- Inner ring of a crossed roller bearing and output flange of a reducer. Datum: output face, depths measured toward the motor.
- Driven link: 20 mm spigot, 10 long; eight M8 bolts on 42, 12 deep at most; 53 × 1 face O-ring.
- Rollers: 5 × 4.8 mm at 45° on a 62 mm circle, centred at 9.5. Outer ring bore 63.4.
- Lip seal: runs on 59 mm diameter, from 0 to 5.5.
- Flexible cup: 40 mm boss seats at 15; its thin floor flexes 2.6 behind that seat. Eight M6 screws on 30, turned 22.5° from the M8, enter 8 deep.
- Centring sleeve 19.99 js6 enters 3 from behind.
- Four 3 mm spring pins on 26, in line with M8 bolts, driven from the output face.
- 284 Nm peak torque; 140 Nm tilting with 1,400 N.
- Hardened steel can only be ground.
- 3,000 yearly.

One solid ring does both jobs, since a split one would put a joint through the threads. It is turned from 100Cr6 bar, drilled and tapped soft, and hardened through to 60 HRC. Track, seal land, bore, output face and cup seat are then ground true to each other, so the cup and the link share the bearing's axis.

The bolt circle leaves just enough metal: 2.5 mm stands between the M8 threads and the bottom of the roller vee, and 2.2 mm between M8 and M6 threads.

The 20 mm bore runs right through, taking the link's spigot in front and the sleeve behind. A 52 mm recess, 1.5 deep, takes the cup's boss and widens toward the motor. The ring's rear lip stays 1.1 mm clear of the flexing floor. The O-ring's groove starts at 53 mm, outside all the threads. The hard threads are brittle, a cost of hardening the ring through.

CAD program (FreeCAD, mm):

```python
"""Output ring. The bearing's inner ring and the output flange in one.

Built about Z, from the rear lip at z = 0 to the output face at z = 16.5. A station (..._AT) counts from the motor face of the reducer's flange.
"""

import math
import FreeCAD as App
import Part
from FreeCAD import Vector

EDGE = 0.3  # broken edge
LEAD = 0.5  # lead-in of bores, seats and spigots
SINK = 0.3  # countersink of a hole's mouth
HOUSING_L = 27.5
HALF_T = 7  # each half of the outer ring
SPLIT_AT = HOUSING_L + HALF_T
TRACK_STEP = 2  # the track lies so far ahead of the split, on the rear half's pilot
TRACK_AT = SPLIT_AT + TRACK_STEP
SEAL_BORE = 59
TRACK_D = 62
ROLLER_D = 5
INNER_APEX = TRACK_D / 2 - ROLLER_D / math.sqrt(2)  # of the 90 degree vee
TRACK_RELIEF = 0.5  # half the width of the grinding relief at each apex
INNER_D = 60.6
GROOVE_W, GROOVE_L = 1.4, 0.75  # ISO 3601-2 face groove for a 1 mm cord
OUTPUT_FACE_AT = 46
OUTPUT_AT = 29.5  # its rear lip
OUTPUT_L = OUTPUT_FACE_AT - OUTPUT_AT
OUTPUT_BORE = 20  # ground to H6, centres the driven link and the cup's sleeve
OUTPUT_HOLES = 8
LOAD_CIRCLE, LOAD_THREAD = 42, 8  # tapped through: the load bolts go in 12 at most, with thread sealant
BOSS_CIRCLE, BOSS_THREAD, BOSS_ANGLE = 30, 6, 180 / OUTPUT_HOLES
DOWEL_CIRCLE, DOWELS, DOWEL_D = 26, 4, 3  # drilled H12 for ISO 8752 spring pins, which give where two holes are out of line
FACE_GROOVE_D = 53  # takes the driven link's 53 x 1 O-ring, which seals round the bore and all the holes
RECESS_D, RECESS_L = 52, 1.5  # takes the cup's boss
LAND_L = 5.5  # the seal's lips run here

UP, DOWN = Vector(0, 0, 1), Vector(0, 0, -1)


def half_section(corners):
    """The outline through corners (radius, z) in the XZ plane."""
    points = [Vector(r, 0, z) for r, z in corners]
    return Part.Face(Part.makePolygon(points + points[:1]))


def on_circle(d, count, z, start=0):
    """Points evenly spaced on a circle at z, the first at the start angle."""
    angles = [math.radians(start + i * 360 / count) for i in range(count)]
    return [Vector(d / 2 * math.cos(a), d / 2 * math.sin(a), z) for a in angles]


def countersink(d, mouth, direction):
    """The 90 degree cone that sinks a hole's mouth, pointing into the hole."""
    radius = d / 2 + SINK
    return Part.makeCone(radius, 0, radius, mouth, direction)


def face_groove(inner_d, width, depth, z):
    """An O-ring's groove, in the face at z."""
    base = Vector(0, 0, z - depth)
    outer = Part.makeCylinder(inner_d / 2 + width, depth, base)
    return outer.cut(Part.makeCylinder(inner_d / 2, depth, base))


bore, land, rim, track = OUTPUT_BORE / 2, SEAL_BORE / 2, INNER_D / 2, TRACK_AT - OUTPUT_AT
flank = rim - INNER_APEX
ring = half_section([
    (bore + EDGE, RECESS_L), (RECESS_D / 2, RECESS_L), (RECESS_D / 2 + RECESS_L, 0), (rim - EDGE, 0), (rim, EDGE),
    (rim, track - flank), (INNER_APEX + TRACK_RELIEF, track - TRACK_RELIEF), (INNER_APEX, track - TRACK_RELIEF),
    (INNER_APEX, track + TRACK_RELIEF), (INNER_APEX + TRACK_RELIEF, track + TRACK_RELIEF), (rim, track + flank),
    (rim, OUTPUT_L - LAND_L - (rim - land)), (land, OUTPUT_L - LAND_L), (land, OUTPUT_L - LEAD), (land - EDGE, OUTPUT_L),
    (bore + EDGE, OUTPUT_L), (bore, OUTPUT_L - EDGE), (bore, RECESS_L + EDGE),
]).revolve(Vector(0, 0, 0), UP, 360)
ring = ring.cut(face_groove(FACE_GROOVE_D, GROOVE_W, GROOVE_L, OUTPUT_L))

holes, sinks = [], []
for mouth in on_circle(LOAD_CIRCLE, OUTPUT_HOLES, OUTPUT_L):
    holes.append(Part.makeCylinder(LOAD_THREAD / 2, OUTPUT_L, mouth, DOWN))
    sinks.append(countersink(LOAD_THREAD, mouth, DOWN))
for mouth in on_circle(BOSS_CIRCLE, OUTPUT_HOLES, OUTPUT_L, BOSS_ANGLE):
    holes.append(Part.makeCylinder(BOSS_THREAD / 2, OUTPUT_L, mouth, DOWN))
    sinks.append(countersink(BOSS_THREAD, mouth, DOWN))
    sinks.append(countersink(BOSS_THREAD, Vector(mouth.x, mouth.y, RECESS_L), UP))
for mouth in on_circle(DOWEL_CIRCLE, DOWELS, OUTPUT_L):
    holes.append(Part.makeCylinder(DOWEL_D / 2, OUTPUT_L, mouth, DOWN))
ring = ring.cut(holes).cut(sinks)

result = ring
Part.show(result)
```
